Foot of a table-top robot arm: it bolts to a stand and carries the first joint. Datum: the stand's face and the arm's vertical axis.

- Stand: four M8 on a 170 mm circle at 45°, and two 8 mm dowels on the same circle at 0° and 180°.
- First joint: coupling face at 38 mm height, pilot 117 mm across and 6 mm long, twelve M6 on a 132 mm circle, the first at 15°, a radial M3 lock screw at 0°, 4 mm below the face.
- The supply cable enters from the side at 90°, through an M16 × 1.5 gland at 21 mm height, and turns up into the joint's middle.
- Its earth core and screen each need an M4 screw inside, with bare metal contact. The arm is earthed through the coupling face, which must be bare too.
- Overturning or twist: 330 N m in work, 470 N m in a brake stop.
- Workshop dust and spatter; 2,000 a year.

Nearly every face is round, so I turn it from 6061-T6 bar and mill only what isn't.

The joint's screws need a thick wall: 117 mm inside and 146 mm outside gives 14.5 mm round the M6 threads. Inside, the cup is open down to a 4 mm floor, so the cable has room to bend upward. A ledge at 11 mm carries the two earth screws. It and the coupling face, through which the arm is earthed, stay masked when the piece is anodised, since the coating would insulate.

The foot is 190 mm across. Between the bolts I mill it down to 8 mm and leave four lugs, 22 mm wide and 17 mm high, under the M8 heads. In a brake stop the bolts, 120 mm apart, pull with 470 / (2 × 0.12) = 2 kN each, well within an M8. The gland sits in a bay between two lugs, on a flat 24 mm pad.

The model, in FreeCAD:

```python
"""Base."""

import math
import FreeCAD as App
import Part
from FreeCAD import Vector

SHOULDER_HEIGHT = 127.3
PITCH = {4: 0.7, 6: 1}
CLEAR = {8: 8.5}
WASHER = {6: (12, 1.6)}  # ISO 10673 N, captive: outside, thickness
DRILL_POINT = 140
LEAD = 0.4  # lead-in chamfer of every seat
SERVICE_SCREW = 4  # back from the port's face; at a bayonet a longer screw in its place locks the twist

# The large joint, which the base carries
RADIUS = 74.5
PORT_RADIUS = 73
CENTRE = 89.3  # height of the port's axis
PORT_BORE = 117
SCREW = 6  # coupling screws
SCREWS = 12
CIRCLE = 132
SCREW_LENGTH = 16
LIP = 4  # bright rim of the output flange
SHANK = SCREW_LENGTH - WASHER[SCREW][1]  # under the washer

BASE_HEIGHT = SHOULDER_HEIGHT - CENTRE
BASE_DIAMETER, BASE_CIRCLE, BASE_FOOT, BASE_FLOOR = 190, 170, 8, 4
LUG_HEIGHT, LUG_WIDTH, LUG_BLEND = 17, 22, 10.5
BASE_DOWELS = [(x * BASE_CIRCLE / 2, 0) for x in (-1, 1)]
EARTH_LEDGE = 11
EARTH_LEDGE_BORE = 95
EARTH_ANGLES = (40, 15)
GLAND_HEIGHT, GLAND_FACE, GLAND_PAD = 21, 72, 24  # the cable leaves at the back


def polar(radius, angle):
    return radius * math.cos(math.radians(angle)), radius * math.sin(math.radians(angle))


def bolt_circle(diameter, count, start=0.5):
    """Evenly spaced points; start is the first one's angle in pitches."""
    return [polar(diameter / 2, (k + start) * 360 / count) for k in range(count)]


def chamfered(outline):
    """Corners given as (r, z, c) are broken by c."""
    points = []
    for before, corner, after in zip(outline[-1:] + outline[:-1], outline, outline[1:] + outline[:1]):
        if len(corner) == 2:
            points.append(corner)
            continue
        for other in (before, after):
            share = corner[2] / math.dist(corner[:2], other[:2])
            points.append(tuple(a + (b - a) * share for a, b in zip(corner[:2], other[:2])))
    return points


def round_piece(outline):
    """The (r, z) outline of a round piece, revolved about Z."""
    points = [Vector(r, 0, z) for r, z in chamfered(outline)]
    face = Part.Face(Part.makePolygon(points + points[:1]))
    return face.revolve(Vector(0, 0, 0), Vector(0, 0, 1), 360)


def threads(points, z, d, depth):
    """Blind threads down from z. They are drilled deeper than their depth."""
    core = (d - PITCH[d]) / 2
    core_depth = depth + 2 * PITCH[d]
    point = core / math.tan(math.radians(DRILL_POINT / 2))
    shape = round_piece([(0, 0), (d / 2, 0), (d / 2, -depth), (core, -depth), (core, -core_depth), (0, -core_depth - point)])
    return [shape.translated(Vector(x, y, z)) for x, y in points]


BASE_OUTLINE = [(0, 0), (BASE_DIAMETER / 2, 0, LEAD), (BASE_DIAMETER / 2, BASE_FOOT - 2), (BASE_DIAMETER / 2 - 2.5, LUG_HEIGHT), (PORT_RADIUS, LUG_HEIGHT),
                (PORT_RADIUS, BASE_HEIGHT, LEAD), (PORT_BORE / 2, BASE_HEIGHT, LEAD), (PORT_BORE / 2, EARTH_LEDGE),
                (EARTH_LEDGE_BORE / 2, EARTH_LEDGE, LEAD), (EARTH_LEDGE_BORE / 2, BASE_FLOOR), (0, BASE_FLOOR)]
EARTH_POINTS = [polar(EARTH_LEDGE_BORE / 2 + 5, angle) for angle in EARTH_ANGLES]


def bays():
    """The four bays between the lugs."""
    outside = BASE_DIAMETER / 2 + 15
    side = LUG_WIDTH / 2
    reach = RADIUS + LUG_BLEND

    # one flank, with the lug along X
    centre = Vector(math.sqrt(reach**2 - (side + LUG_BLEND)**2), side + LUG_BLEND, 0)
    end = Vector(math.sqrt(outside**2 - side**2), side, 0)
    on_lug = Vector(centre.x, side, 0)
    on_wall = centre * (RADIUS / reach)
    towards = on_lug + on_wall - centre * 2
    middle = centre + towards * (LUG_BLEND / towards.Length)

    # the lugs stand at 45 degrees to both sides of the bay
    turn = App.Rotation(Vector(0, 0, 1), -45)
    lift = Vector(0, 0, BASE_FOOT)
    a, b, c, d = [turn.multVec(p) + lift for p in (end, on_lug, middle, on_wall)]
    a2, b2, c2, d2 = [Vector(p.x, -p.y, p.z) for p in (a, b, c, d)]
    wire = Part.Wire([
        Part.LineSegment(a, b).toShape(),
        Part.Arc(b, c, d).toShape(),
        Part.Arc(d, Vector(RADIUS, 0, BASE_FOOT), d2).toShape(),
        Part.Arc(d2, c2, b2).toShape(),
        Part.LineSegment(b2, a2).toShape(),
        Part.Arc(a2, Vector(outside, 0, BASE_FOOT), a).toShape(),
    ])
    bay = Part.Face(wire).extrude(Vector(0, 0, LUG_HEIGHT))
    return [bay.rotated(Vector(0, 0, 0), Vector(0, 0, 1), 90 * k) for k in range(4)]


piece = round_piece(BASE_OUTLINE)
piece = piece.cut(bays())

# coupling threads
holes = threads(bolt_circle(CIRCLE, SCREWS), BASE_HEIGHT, SCREW, SHANK - LIP + 1.5)

# radial spot face and thread
seat = Vector(PORT_RADIUS - 0.5, 0, BASE_HEIGHT - SERVICE_SCREW)
holes.append(Part.makeCylinder(6 / 2, 4, seat, Vector(1, 0, 0)))
holes.append(Part.makeCylinder(3 / 2, PORT_RADIUS - PORT_BORE / 2, seat, Vector(-1, 0, 0)))

# earth threads
holes += threads(EARTH_POINTS, EARTH_LEDGE, 4, 7)

# bolt holes
holes += [Part.makeCylinder(CLEAR[8] / 2, LUG_HEIGHT, Vector(x, y, 0)) for x, y in bolt_circle(BASE_CIRCLE, 4)]

# dowel holes
holes += [Part.makeCylinder(8.05 / 2, BASE_FOOT + 1, Vector(x, y, 0)) for x, y in BASE_DOWELS]

# gland pad and thread
gland = Vector(0, GLAND_FACE, GLAND_HEIGHT)
holes.append(Part.makeCylinder(GLAND_PAD / 2, 4, gland, Vector(0, 1, 0)))
holes.append(Part.makeCylinder(16 / 2, 15, gland, Vector(0, -1, 0)))

result = piece.cut(holes).removeSplitter()
Part.show(result)
```
